The glass disc of a motor's encoder needs a wall round it against dust and stray light, and its lamp needs a holder. Heights are from the flat seat on the motor's bracket, rearward.

- Disc: 32 mm across, from 9.7 to 10.7 mm, turning at up to 6,000 rpm. Its hub is 19 mm across just below it.
- Lamp: a can 4.7 mm across and 4.8 mm long, with a 5.4 mm flange at its foot. It shines rearward at 14 mm radius, at 0°, and must clear the disc.
- The lamp's lead, 5 mm wide and flat, leaves outward at 0°, below the lamp.
- Detector: 5 × 8 mm, over the lamp, its face at 11.5 mm, under a board at 13.5 mm.
- The surrounding carrier has a 36.7 mm bore with a 16 mm gap at 0°, which must fix the angle.
- Up to 80 °C.
- 60,000 a year.

Wall and lamp holder are one moulding, so only one part stands between the lamp and the seat and carrier that place it. Black PBT-GF30 stops stray light and stands 80 °C.

The wall is 36.4 mm outside and 1.5 mm thick, which leaves about 0.8 mm round the disc. It ends at 11.5 mm, 12.2 mm in one sector, and is cut down by 1.4 mm over a 12 mm width to let the detector in.

The holder is a block 8.9 mm high that ends 0.8 mm short of the disc. Its inner side is 10.3 mm from the axis, clear of the hub. The lamp goes in from below: its bore is 5.0 mm, so the 5.4 mm flange stops on a shoulder at 4 mm. Under it a tunnel 6 mm wide lets the lead out. Tunnel and bore both open toward the base, so one straight core forms them.

A key 15.75 mm wide and 1.5 mm high stands in the carrier's gap and fixes the angle. Both fits are loose, so the ring is glued into the carrier, and the lamp into its bore, against the shoulder.

The part in build123d (millimetres):

```python
"""Dust ring. Walls the disc in, and holds the emitter under its track.

z runs forward along the motor's shaft: the seat is at z = -56.3, and heights count from it toward -z. 0° is along +x.
"""

from functools import cache
from math import cos, radians, sin, tan
from build123d import *

DRAFT = 1
CORE_DRAFT = 3
Z_SEAT = -56.3
CARRIER_GAP = 16
DUST_D, DUST_WALL, Z_DUST_TOP, Z_HOLDER = 36.4, 1.5, -67.8, -65.2
DUST_CREST, DUST_CREST_H = (128, 236), 0.7
TRACK_R = 14
EMITTER_D = 4.7
Z_EMITTER = -60.3
FLEX_W = 5
DETECTOR = (5, 8, 2)


def slope(height, angle=DRAFT):
    return abs(height) * tan(radians(angle))


def polar(radius, angle):
    return radius * cos(radians(angle)), radius * sin(radians(angle))


def level(z):
    return Plane.XY.offset(z)


def half_section(*points):
    """A half section through the axis, from (radius, z) corners."""
    with BuildSketch(Plane.XZ) as section:
        Polygon(*points, align=None)
    return section.sketch


def sector(z, inner, outer, angles):
    """Part of a ring, between two angles."""
    first, last = angles
    with BuildSketch(level(z)) as plan:
        Circle(outer)
        Circle(inner, mode=Mode.SUBTRACT)
        Polygon((0, 0), *[polar(2 * outer, a) for a in (first, (first + last) / 2, last)], align=None, mode=Mode.INTERSECT)
    return plan.sketch


@cache
def emitter_room():
    """The emitter's bore, and the tunnel through which its lead leaves."""
    with BuildPart() as room:
        with BuildSketch(level(Z_SEAT)):
            with Locations((TRACK_R + 4, 0)):
                SlotCenterToCenter(8, FLEX_W + 1)
        extrude(amount=Z_EMITTER - Z_SEAT, taper=DRAFT)
        with BuildSketch(level(Z_EMITTER)):
            with Locations((TRACK_R, 0)):
                Circle(EMITTER_D / 2 + 0.15)
        extrude(amount=Z_HOLDER - Z_EMITTER, taper=0.6)
    return room.part


outer, lean = DUST_D / 2, slope(Z_DUST_TOP - Z_SEAT, 0.6)
with BuildPart() as ring:
    revolve(half_section((outer - DUST_WALL, Z_SEAT), (outer, Z_SEAT), (outer - lean, Z_DUST_TOP), (outer - DUST_WALL + lean, Z_DUST_TOP)))
    with BuildSketch(level(Z_SEAT)):
        with Locations((TRACK_R + 1.2, 0)):
            RectangleRounded(9.8, 8.6, 2)
    extrude(amount=Z_HOLDER - Z_SEAT, taper=DRAFT)
    extrude(sector(Z_DUST_TOP, outer - DUST_WALL + lean + 0.05, outer - lean - 0.05, DUST_CREST), amount=-DUST_CREST_H, taper=DRAFT)
    # The key that clocks it in the carrier's gap
    with BuildSketch(level(Z_SEAT)):
        with Locations((outer, 0)):
            Rectangle(4, CARRIER_GAP - 0.25)
        Circle(outer - 0.5, mode=Mode.SUBTRACT)
    extrude(amount=-1.5)
    # Room for the detector
    with BuildSketch(level(Z_DUST_TOP)):
        with Locations((outer, 0)):
            Rectangle(6, DETECTOR[1] + 4)
    extrude(amount=1.4, taper=CORE_DRAFT, mode=Mode.SUBTRACT)
    add(emitter_room(), mode=Mode.SUBTRACT)

result = ring.part
```
